Sixty times a year we connect a small servo to a wheel-bay door on an unmanned aircraft. The servo's arm and the door's crank are both 2 mm thick and lie in one plane. Each has a 1.7 mm hole, square to that plane, and the holes are 62.6 mm apart. Both arms swing through 90°, so the link must turn freely in both holes. It goes in from one side; on the other side there is room for a retainer and about 3 mm of projection.

A stalled servo gives 0.4 N m on a 12 mm arm. The door has to shut on a stop with a light press of about 2 N. The parts around it vary by about half a millimetre, so the length must be set during assembly, with the link in place.

With the door open, the servo's arm slants and its lever shrinks to 7.3 mm, so a stalled servo pushes with up to 0.4 / 0.0073 = 55 N. One piece of 1.5 mm stainless wire carries that and forms its own pivots, with no separate pins or rod ends.

I bend it to a U with ends 62.6 mm apart. They run straight through the 1.7 mm holes; the bends, of 2.25 mm radius, begin 0.5 mm clear of the arms so that they do not bind. Each end stands 2.5 mm out of the far face, enough for a 1 mm push-on clip.

The long run lies 3.75 mm from the middle of the arms, so the push also bends it: 55 × 3.75 = 206 N mm over 0.33 mm³ is about 620 MPa, even before it bows. Soft 304 would yield, so the wire is hard-drawn.

For the setting, a V about 4 mm deep sits in the middle. Pliers open or pinch it until the door presses on its stop. It dips back toward the line of the push, so it does not add to the largest bending.

The model, in FreeCAD:

```python
"""Door link."""

import math
import FreeCAD as App
import Part
from FreeCAD import Vector

HINGE_Y = 62
ARM_R = 12
ARM_ANGLE = 45
ARM_OFFSET = ARM_R * math.sin(math.radians(ARM_ANGLE))
WIRE_D = 1.5
WIRE_BEND_R = 2.25
WIRE_PIN = (-3.5, 1.5)  # a link's straight ends, from the middle of the arms that they pass
DOOR_LINK, LINK_KINK = math.hypot(HINGE_Y, ARM_OFFSET), 5  # the kink is opened or pinched until the door shuts on its stop
length = DOOR_LINK
kink = LINK_KINK


def fillet_polyline(points, radius):
    """A wire through the points, its corners rounded."""
    edges = []
    start = points[0]
    for before, corner, after in zip(points, points[1:], points[2:]):
        u = (before - corner).normalize()
        v = (after - corner).normalize()
        half = u.getAngle(v) / 2
        setback = radius / math.tan(half)
        a = corner + u * setback
        b = corner + v * setback
        middle = corner + (u + v).normalize() * (radius / math.sin(half) - radius)
        edges.append(Part.LineSegment(start, a).toShape())
        edges.append(Part.Arc(a, middle, b).toShape())
        start = b
    edges.append(Part.LineSegment(start, points[-1]).toShape())
    return Part.Wire(edges)


tip, rise = WIRE_PIN[0], WIRE_PIN[1] + WIRE_BEND_R
vee = [Vector(length / 2 - kink, 0, rise), Vector(length / 2, 0, rise - kink), Vector(length / 2 + kink, 0, rise)] if kink else []
path = fillet_polyline(
    [Vector(0, 0, tip), Vector(0, 0, rise), *vee, Vector(length, 0, rise), Vector(length, 0, tip)],
    WIRE_BEND_R,
)
profile = Part.Wire([Part.makeCircle(WIRE_D / 2, Vector(0, 0, tip))])
link = path.makePipeShell([profile], True, False)

result = link
Part.show(result)
```
